Between two nested steel boxes of a crane's outrigger, something must let the inner one slide 1350 mm without steel rubbing on steel, and then carry it once the jack is down. Four sit on each side of the trailer: on the top and bottom of the inner box's tail, which is 121 mm wide, and inside the top and bottom of the outer box's mouth, which is 134 mm wide. The gap is 6.5 mm, give or take what welding leaves. The inner box's side walls are 6 mm thick and lie at its outer edges. Sliding is slow and unloaded; standing, the worst pad carries 310 kN. Grit, water and grease reach it. The yearly need is 32, and one pattern should serve all places.

The pad slides without load and carries without sliding, so wear matters little and crushing matters most. Acetal does both, and takes up no water to speak of.

The load comes down through two thin side walls at the very edges of the inner box. A narrower pad would leave the flange between them to bend, so I make it the box's full width, 121 mm. With 100 mm along the beam, 310 kN spreads over about 11,800 mm², or 26 MPa on average. It isn't even, though: the inner box's 20 mm flange spreads each wall's half at about 45 degrees, over a strip some 26 mm wide along the pad's edge, which sees about 60 MPa. That is close to acetal's yield of about 65 MPa, so the edges may settle a little under the worst load. The middle then takes up more, and the whole pad has over twice the area that 310 kN needs at yield. The same width also fits inside the 134 mm mouth.

At 6 mm thick it leaves 0.5 mm of play, and it can be skimmed where a welded box comes out tight. It is cut by laser from sheet, with 5 mm corners. One reamed 20 mm hole in the middle takes a peg, so the pad stays with its own box.

CAD program (FreeCAD, mm):

```python
"""Outrigger end pad."""

import FreeCAD as App
import Part
from FreeCAD import Vector

BEAM_SHORT = 121
BEAM_PAD_T = 6
BEAM_PAD_L = 100
PEG_D = 20

half = BEAM_SHORT / 2

pad = Part.makeBox(BEAM_PAD_L, 2 * half, BEAM_PAD_T, Vector(-BEAM_PAD_L / 2, -half, 0))
corners = [e for e in pad.Edges if abs(e.Length - BEAM_PAD_T) < 1e-6]
pad = pad.makeFillet(5, corners)

peg_hole = Part.makeCylinder(PEG_D / 2, BEAM_PAD_T + 2, Vector(0, 0, -1))

result = pad.cut(peg_hole)
Part.show(result)
```
